If a turntable's azimuth drive runs away, two of these meet and stop it: one stands in the pedestal, the other hangs from the turning yoke, both 228 mm from the axis. Taking the pedestal's top as datum, its socket is 20 mm across and 20 mm deep; the yoke's underside is 22 mm up, with a 20 mm socket 23 mm deep. Each socket has an M6 thread, 14 mm deep, in the middle of its floor. A polyurethane tube, 20 mm bore and 15 mm long, goes over the end of the standing one. Allow 2.5 kN sideways, 12.5 mm above the pedestal. That makes 60 a year, for indoor use.

One plain pin serves both places. At 40 mm long it stands 20 mm out of the pedestal and hangs 17 mm out of the yoke, so the two overlap by 15 mm, the full length of the cushion. That leaves 2 mm under the yoke and 5 mm over the pedestal.

The socket takes the blow, and the screw only keeps the pin in. The pin is 19.94 mm across, a close sliding fit. At the pedestal's face the bending is 2.5 kN x 12.5 mm = 31 N m, which gives about 41 MPa in a 20 mm pin with a 6.6 mm hole. C45 carries that easily.

The M6 screw passes down the middle, with its head sunk 7 mm so that nothing stands above the end. The pin is turned from bar, counterbored and blackened. Both ends have a 0.5 mm chamfer, which leads it into the socket and leads the cushion on.

CAD program (build123d, mm):

```python
"""Stop post, drawn as it stands in the pedestal: z = 0 is the end on the socket's floor, 20 mm below the pedestal's top. The yoke's pin hangs the other way up."""

from typing import NamedTuple
from build123d import *

EDGE = 0.5  # lead-in on turned edges
FIT = 0.03  # comes off each side of a pilot, post or tongue
PITCH_OF = {3: 0.5, 4: 0.7, 5: 0.8, 6: 1, 8: 1.25, 10: 1.5, 12: 1.5, 16: 2}
CLEARANCE = {3: 3.4, 4: 4.5, 5: 5.8, 6: 6.6, 8: 9, 10: 11}
COUNTERBORE = {3: 6, 4: 8, 5: 9, 6: 10.5, 8: 14, 10: 17.5}
CONE_HEAD = 2.24  # ISO 10642 head, in thread diameters
POST_D = 20
POST_L = 40
UP = (0, 0, 1)


class Holes(NamedTuple):
    """Like holes that enter a face whose outward normal is `way`. `size` is the screw's, or the diameter of a plain or reamed hole."""

    kind: str  # tapped, clear, counterbored, countersunk, reamed or plain
    size: float
    points: list
    way: tuple
    depth: float
    head: float = 0  # depth of a counterbore
    blind: bool = False
    fine: float = 0  # pitch of a fine thread
    mouth: float = 0  # diameter of a 90 degree cone at the face

    @property
    def pitch(self):
        return self.fine or PITCH_OF[self.size]

    @property
    def drilled(self):
        """Diameter and depth of the drilled hole."""
        if self.kind == "tapped":
            return round(self.size - self.pitch + 0.01, 1), self.depth + 3 * self.pitch * self.blind
        if self.kind == "reamed":
            return self.size - 0.2, self.depth + self.blind
        return self.size if self.kind == "plain" else CLEARANCE[self.size], self.depth

    def seats(self, lift=0):
        """Where the screws or pins of these holes sit."""
        return [Plane(Vector(p), z_dir=self.way).offset(lift - self.head).location for p in self.points]


def drill(patterns):
    for holes in patterns.values():
        diameter, depth = holes.drilled
        with Locations(*holes.seats(holes.head)):
            if holes.kind == "counterbored":
                CounterBoreHole(diameter / 2, COUNTERBORE[holes.size] / 2, holes.head, depth)
            elif holes.kind == "countersunk" or holes.mouth:
                CounterSinkHole(diameter / 2, (holes.mouth or CONE_HEAD * holes.size) / 2, depth, 90)
            else:
                Cylinder(diameter / 2, depth, align=(Align.CENTER, Align.CENTER, Align.MAX), mode=Mode.SUBTRACT)
            if holes.kind in ("tapped", "reamed"):
                Cylinder(holes.size / 2, holes.depth, align=(Align.CENTER, Align.CENTER, Align.MAX), mode=Mode.SUBTRACT)


def lathe_section(*corners):
    """Corners (r, z), counter-clockwise, with every outside corner broken by EDGE or by its own third number."""
    points = []
    for before, corner, after in zip(corners[-1:] + corners[:-1], corners, corners[1:] + corners[:1]):
        a, b, c = (Vector(p[0], p[1]) for p in (before, corner, after))
        edge = corner[2] if len(corner) > 2 else EDGE
        if edge and b.X > 0 and (b - a).cross(c - b).Z > 0:
            points += [b + (a - b).normalized() * edge, b + (c - b).normalized() * edge]
        else:
            points.append(b)
    return [(round(p.X, 3), round(p.Y, 3)) for p in points]


def half_section(points):
    with BuildSketch(Plane.XZ) as section:
        Polygon(*points, align=None)
    return section.sketch


POST_SECTION = lathe_section((0, 0), (POST_D / 2 - FIT, 0), (POST_D / 2 - FIT, POST_L), (0, POST_L))
POST_HOLES = {"screw": Holes("counterbored", 6, [(0, 0, POST_L)], UP, POST_L, 7)}
section = POST_SECTION
holes = POST_HOLES

with BuildPart() as piece:
    revolve(half_section(section), Axis.Z)
    drill(holes or {})

result = piece.part
```
